The main propeller of a deep-sea robot turns at 750 rpm with 2 N m, at times 4 N m, and pushes with up to 130 N both ways in sea water. Measured aft from the rear face of the fixed 74 mm hub ahead of it, the motor's bell is 63 mm across from 2 to 47 mm and 24 mm across up to 54, the 12 mm shaft ends at 57 and carries an M8 thread up to 71, and a cross pin of 4 × 40 mm sits at 50.5; the duct round it has a 252 mm throat at 27 mm and ends at 75. Twenty are needed a year.

Five twisted blades on a hollow hub would need a costly mould, so the propeller is printed in PA12, then sanded and painted. Printing can be 0.3 mm off, which would take up all the play if the pin had only 0.1 mm of it, and bell, neck and shaft 0.3 mm. So the slot is 4.4 mm wide, and the bores over bell, neck and shaft are 63.6, 24.6 and 12.6 mm. The tightest print then still has 0.1 mm on the pin and 0.3 mm on the rest, and slides on without filing; all these faces stay unpainted. So does the 8.4 mm hole over the M8 thread, which at its tightest, 8.1 mm, has only 0.1 mm of play. At its widest it is 8.7 mm, so the propeller sits at most 0.35 mm off centre, which is little beside the gap at its tips.

The 74 mm hub continues the fixed one after a 2 mm gap, covers the bell with a 5 mm wall and tapers to 26 mm at the back. It seats on the end of the bell's 24 mm neck, and the M8 nut clamps a 6 mm web against it.

A 4.4 mm slot, open to the front, slides over the cross pin. In the widest print, 4.7 mm, the pin can lie askew by 0.35 mm in 20 mm, or 1°, so it bears at its ends, about 18.5 mm from the axis: 4 N m / (2 × 0.0185) = 108 N at each. It beds in until the dent is large enough: at the 45 MPa or so where PA12 yields, that is 108 / 45 = 2.4 mm², a dent 3.6 mm long, up to 1 mm wide and 0.06 mm deep, so the slot holds. The nut must stay tight, or the pin knocks in the slot when the motor reverses.

The pitch is 130 mm, which is 1.6 m/s at 750 rpm without slip. The blades thin from 8 mm inside the hub to 3 mm at the tip, and their chord is widest, 62 mm, at three quarters of the radius. Their tips are trimmed to 246 mm, 3 mm clear of the throat.

The part in build123d (millimetres):

```python
"""Stern propeller. z runs aft, and the rear face of the fixed hub is at z = 56."""

import math
from build123d import *

DUCT_D = 278
DUCT_BORE = 252
POST_END = 100
STERN_BELL = (63, 58, 110)
STERN_SHAFT, STERN_PIN, STERN_BLADES, STERN_PITCH, STERN_HUB = 12, 106, 5, 130, 74


def span(x, y=(-300, 300), z=(-300, 300)):
    """A block between the given limits."""
    return Solid.make_box(x[1] - x[0], y[1] - y[0], z[1] - z[0], Plane((x[0], y[0], z[0])))


def corners(profile):
    """A half section as (diameter, height) points; a third number chamfers that corner."""
    out = []
    for k, (d, z, *size) in enumerate(profile):
        for other in (profile[k - 1], profile[(k + 1) % len(profile)]) if size else ():
            step = Vector((other[0] - d) / 2, other[1] - z).normalized() * size[0]
            out.append((round(d + 2 * step.X, 4), round(z + step.Y, 4)))
        if not size:
            out.append((d, z))
    return out


def spun(profile, on=Plane.XY):
    """The body that a half section sweeps about the normal of a plane."""
    half = Face(Wire.make_polygon([on.from_local_coords((d / 2, 0, z)) for d, z in corners(profile)]))
    return Solid.revolve(half, 360, Axis(on.origin, on.z_dir))


def turn(profile, on=Plane.XY, mode=Mode.ADD):
    """Revolves a half section into the part that is being built."""
    add(spun(profile, on), mode=mode)


def ring(bore, outside, z0, z1, edge=0):
    """Half section of a ring or disc."""
    ease = (edge,) if edge else ()
    inner = ease if bore else ()
    return [(bore, z0, *inner), (outside, z0, *ease), (outside, z1, *ease), (bore, z1, *inner)]


def foil(lead, trail, thick, on=Plane.XY):
    """A symmetric foil section along the x of a plane, with a blunt trailing edge."""
    chord = trail - lead
    side = [(lead + chord * s, thick / 2 * t) for s, t in ((0.04, 0.48), (0.15, 0.85), (0.35, 1), (0.7, 0.7))] + [(trail, max(0.6, thick / 12))]
    points = [on.from_local_coords(p) for p in (*side[::-1], (lead, 0), *((x, -y) for x, y in side))]
    return Wire([Edge.make_spline(points), Edge.make_line(points[-1], points[0])])


def blade(stations, pitch, at):
    """A propeller blade along +x from (radius, chord, thickness) stations, twisted to an even pitch."""
    wires = []
    for radius, chord, thick in stations:
        angle = math.atan2(pitch, 2 * math.pi * radius)
        wires.append(foil(-chord / 2, chord / 2, thick, Plane((radius, 0, at), x_dir=(0, -math.cos(angle), math.sin(angle)), z_dir=(1, 0, 0))))
    return Solid.make_loft(wires)


PROPELLER_SEAT = 116

d, z0, z1 = STERN_BELL
with BuildPart() as propeller:
    with BuildSketch(Plane.XZ):
        with BuildLine():
            Polyline((13, 130), (0, 130), (0, z0), (STERN_HUB / 2, z0), (STERN_HUB / 2, 98))
            RadiusArc((STERN_HUB / 2, 98), (13, 130), -42)
        make_face()
    revolve(axis=Axis.Z)
    with PolarLocations(0, STERN_BLADES):
        add(blade([(31, 40, 8), (60, 52, 6), (92, 62, 4.5), (DUCT_BORE / 2 - 4, 50, 3)], STERN_PITCH, 88))
    turn(ring(DUCT_BORE - 6, DUCT_D, z0, 130), mode=Mode.SUBTRACT)
    # Bores and slot have room for a print that is 0.3 off, and stay unpainted
    turn([(0, z0), (d + 0.6, z0), (d + 0.6, POST_END + 3.3), (24.6, POST_END + 3.3), (24.6, z1), (STERN_SHAFT + 0.6, z1), (STERN_SHAFT + 0.6, 113.4), (8.4, 113.4), (8.4, PROPELLER_SEAT),
          (21, PROPELLER_SEAT), (21, 131), (0, 131)], mode=Mode.SUBTRACT)
    add(span((-21, 21), (-2.2, 2.2), (POST_END, STERN_PIN + 2.8)), mode=Mode.SUBTRACT)  # takes the drive pin

result = propeller.part
```
